A palletizer's carriage hangs on two chains, and each chain's end block must be adjustable in height so that both pull alike. I need the piece that two M10 jack screws work through, pressing down on the block's top.

Datum: front face of the carriage's lifting arm, at its top edge, on the chain's centre line. The arm is an upright steel plate, 84 mm wide along its level top edge and 15 mm thick, behind that face. The block lies against the face: 76 mm wide, 33 mm deep, its top 18 mm below the datum and adjustable 13 mm either way. The chain leaves it upward, centred 25.5 mm in front of the face, 36 mm wide and 21 mm deep. The block's top offers a land on each side of the chain, from 18 to 38 mm off centre.

If one chain breaks, the other pulls the block up against the screws with 7 kN. Dry hall, painted machine. Sixty a year.

The chain pulls the block upward, so the screws are in compression and this lug is bent up from the arm. I lay a 15 mm plate flat on the arm's top edge and weld it there. It covers the arm's 15 mm and reaches 33 mm forward, as far as the block, and is 84 mm wide like that edge.

The chain has to come up through it. A slot 39 mm wide, open at the front, leaves 1.5 mm on each side, and it ends 12 mm from the arm's face, 3 mm behind the link plates. The two M10 threads stand 30 mm off centre and 16 mm forward, over the lands of the block.

At 7 kN the bending at the arm's face is 7,000 x 16 = 112 Nm. On a section of 84 x 15 mm that is 36 MPa, low for S235. The outline is laser-cut, then the holes are drilled and tapped.

The part in build123d (millimetres):

```python
"""Jack lug. Lies on the lift arm and straddles the chain; the anchor's back is on x = 0."""

from build123d import *

CUT = Mode.SUBTRACT
LIFT_CHAIN = (25.4, 15.88, 16, 21, 36, 19)  # 16B-1
PLATE_T = 15
LIFT_ANCHOR = (76, 100, 33, 25.5)
LIFT_ARM_W = 84
JACK_PITCH = 60
JACK_X = -16


def middle(pair):
    return sum(pair) / 2


def extent(pair):
    return pair[1] - pair[0]


def about(size, centre=0):
    return centre - size / 2, centre + size / 2


def holes(d, *centres):
    """Round holes in the open sketch."""
    with Locations(*centres):
        Circle(d / 2, mode=CUT)


def panel(u, v, r=0, mode=Mode.ADD):
    """A rectangle between two pairs of coordinates in the open sketch, with corners of radius r."""
    with Locations((middle(u), middle(v))):
        if r:
            RectangleRounded(extent(u), extent(v), r, mode=mode)
        else:
            Rectangle(extent(u), extent(v), mode=mode)


with BuildPart() as lug:
    with BuildSketch():
        panel((-LIFT_ANCHOR[2], PLATE_T), about(LIFT_ARM_W))
        panel((-LIFT_ANCHOR[2] - 10, -12), about(LIFT_CHAIN[4] + 3), 3, CUT)
        holes(10, *((JACK_X, y) for y in about(JACK_PITCH)))
    extrude(amount=PLATE_T)

result = lug.part
```
